Design a pawl that holds a removable tank in a drone, snaps in as the tank is lowered, and opens with one finger; 4,000 a year.

Datum: its upright pivot, at the underside of the ear it hangs from; y toward the tank, z up, in mm.

- Pivot: a spacer, 8 diameter, 20 long, on an M4 screw.
- The ear is 3 thick and ends at y 8.
- Tank face at y 22, with 2 of play. Its groove is 13 deep and 6 high at the back, with a level lower ledge at z -15, a roof that rises at 45 degrees toward the face and lips rounded to 4, and runs the whole width; the tank is 222 wide with its middle at x 42, and its upright corners are rounded to 50.
- A tub wall at y -11.5 is there to stop against.
- Above, a strong wall ends at z 3, between y 17 and 19.5.
- A torsion spring, coil 13.5 inside, pushes the pawl shut with 0.11 N m, rising to 0.20 N m when open. One leg lies on the tub wall.

The tank pulls up with 375 N. Wet, with pesticide. The finger reaches in at negative x.

The pull is upright and the pawl swings level, so the load can't open it. I mould it in PA6-GF30, 13 mm thick, with pockets from below that leave walls of about 3 mm, but 4.6 mm on the side toward the tank and 6 mm at the nose's tip. It needs no slides.

The nose is 30 mm wide and reaches y = 32, which is 10 mm past the tank's face, so it still holds when the tank shifts by its play. Its underside stays 1.7 mm above the ledge, so it snaps in freely. A 45 degree ramp on top lets the descending tank push it aside.

A pad on top, at y = 15 to 19, meets the strong wall under load. It passes the pull on as pressure; without it the pivot screw would take the whole moment.

Two heels on the back stop on the tub wall, shut and at 18 degrees, where the nose is nearly 3 mm clear of the tank. The paddle's middle is 49 mm from the pivot, so a finger needs 0.20 / 0.049 = 4 N. A peg takes the spring's other leg.

The model, in CadQuery:

```python
"""Tank latch. The tank's floor swings it aside by the ramp on its nose; a finger on the paddle frees the tank.
z = 0 is the pawl's upper face, 0.3 below the ear's underside"""

import math
import cadquery as cq

DRAFT, SKIN_DRAFT, BORE_DRAFT = 0.6, 1.0, 0.5
LEAD_IN = 0.5
SPACER_D = 8
SOCKET_PLAY = 0.1
TOWER_SCREW = (42, 99)
FLANGE = 3
TOWER = (132, 175)
LATCH_SWING, LATCH_BACK = 18, TOWER_SCREW[1] - TOWER[1] / 2
LATCH_H, LATCH_WALL, LATCH_R, LATCH_HUB_D, LATCH_PLAY = 13, 3, 1.5, 12.4, 0.3
LATCH_SPACER = (SPACER_D, 4.3, 20)
LATCH_NOSE, LATCH_REACH, LATCH_LAND, LATCH_RAMP = (36, 66), 32, 2.5, 45  # from and to in x; its tip lies 10 inside the tank's groove
LATCH_HEELS = {LATCH_SWING: (65.7, 40), 0: (-11, -19)}  # at each end of the swing one lies on the tub wall: from and to along it
LATCH_PAD = [(11, 15), (19, 15), (26, 17.4), (26, 19), (17.5, 19)]  # passes the tank's pull up to the strong wall above
LATCH_PADDLE, LATCH_PADDLE_Y, LATCH_PADDLE_H = (-38, -60), 9, 28  # from and to in x
LATCH_POCKETS = [[(4.5, 6.5), (7.5, 1.5), (7.5, -2), (27, 1.5), (18, 15)], [(30.5, 2.5), (41, 4.5), (63, 11.5), (63, 26), (35.5, 26), (20.5, 16.5)],
                 [(-34.5, 6), (-18, -8.5), (-11.5, -8.5), (-5, -6), (-7.5, -1), (-7.5, 2), (-4, 6)]]
LATCH_PEG_AT, LATCH_PEG = 20, (4, 22)  # takes one leg of the spring
LATCH_WIRE = 1.5
LATCH_COIL_R = 7.5
LATCH_LEG = 25


def pocket_core(points):
    """The pocket's outline (counterclockwise) drawn down from under the upper wall, its sides leaning out by DRAFT."""
    spread = LATCH_H * math.tan(math.radians(DRAFT))
    up = cq.Vector(0, 0, 1)
    top = [cq.Vector(x, y, -LATCH_WALL) for x, y in points]
    foot = []
    for before, corner, after in zip(top[-1:] + top[:-1], top, top[1:] + top[:1]):
        n1 = (corner - before).cross(up).normalized()
        n2 = (after - corner).cross(up).normalized()
        foot.append(corner + (n1 + n2) * (spread / (1 + n1.dot(n2))) - up * LATCH_H)
    sides = zip(top, top[1:] + top[:1], foot[1:] + foot[:1], foot)
    faces = [cq.Face.makeFromWires(cq.Wire.makePolygon(list(loop), close=True)) for loop in (top, foot, *sides)]
    return cq.Workplane(obj=cq.Solid.makeSolid(cq.Shell.makeShell(faces)))


def post(d, at, z0, z1, angle=DRAFT):
    """An upright boss or core pin, d across at z0 and narrowing toward z1."""
    height = abs(z1 - z0)
    return cq.Solid.makeCone(d / 2, d / 2 - height * math.tan(math.radians(angle)), height,
                             cq.Vector(*at, z0), cq.Vector(0, 0, math.copysign(1, z1 - z0)))


def beyond_ramp(offset=0):
    """The space in front of the nose's ramp."""
    slope = math.radians(LATCH_RAMP)
    plane = cq.Plane((0, LATCH_REACH, LATCH_LAND - LATCH_H), (1, 0, 0), (0, math.sin(slope), math.cos(slope)))
    return cq.Workplane(plane).workplane(offset=offset).rect(200, 100).extrude(50)


LATCH_HUB_END = LATCH_PLAY - LATCH_SPACER[2]
LATCH_LEG_SLANT = math.degrees(math.asin((LATCH_BACK - LATCH_COIL_R - LATCH_WIRE / 3) / LATCH_LEG))


def latch_bore(mouth):
    """Half of the hub's bore, from its middle out to the lead-in at the height mouth."""
    middle = LATCH_HUB_END / 2
    bore = cq.Workplane(obj=post(SPACER_D + 2 * SOCKET_PLAY, (0, 0), middle, mouth, -BORE_DRAFT))
    return bore.union(post(SPACER_D + 3 * LEAD_IN, (0, 0), mouth, mouth + math.copysign(2 * LEAD_IN, middle - mouth), 45))


def point(angle, x, y):
    """Where (x, y) comes to lie when turned by angle about the hub."""
    turn = cq.Location((0, 0, 0), (0, 0, 1), angle)
    return (turn * cq.Location((x, y, 0))).toTuple()[0][:2]


(root, end), face = LATCH_PADDLE, LATCH_PADDLE_Y
open_heel, shut_heel = ([point(angle, x, -LATCH_BACK) for x in span] for angle, span in LATCH_HEELS.items())
corners = [(root, face), (0, face), *[(x, LATCH_REACH) for x in LATCH_NOSE], *open_heel, (0, -LATCH_HUB_D / 2 - LEAD_IN), *shut_heel, (root, face - LATCH_WALL)]
peg = point(-90 - LATCH_LEG_SLANT, LATCH_COIL_R + (LATCH_WIRE + LATCH_PEG[0]) / 2, -LATCH_PEG_AT)
plan = cq.Sketch().polygon([*reversed(corners), corners[-1]]).vertices("not <X").fillet(LATCH_R)

latch = cq.Workplane("XY").placeSketch(plan).extrude(-LATCH_H, taper=DRAFT).cut(beyond_ramp())
for pocket in LATCH_POCKETS:
    latch = latch.cut(pocket_core(pocket).cut(beyond_ramp(-LATCH_WALL)).edges().fillet(LATCH_R))

pad = cq.Workplane("XY").polyline(LATCH_PAD).close().extrude(FLANGE, taper=SKIN_DRAFT)
paddle_t = LATCH_WALL + 2 * LEAD_IN
paddle = (
    cq.Workplane("XY")
    .center((root + end) / 2, face - LATCH_WALL / 2)
    .slot2D(root - end + paddle_t, paddle_t)
    .extrude(-LATCH_PADDLE_H, taper=DRAFT)
)
latch = (
    latch
    .union(post(LATCH_HUB_D, (0, 0), 0, LATCH_HUB_END))
    .union(post(LATCH_PEG[0], peg, -LATCH_PEG[1], 0, -DRAFT))
    .union(pad)
    .union(paddle)
)
for z in (0, LATCH_HUB_END):
    latch = latch.cut(latch_bore(z))

result = latch
```
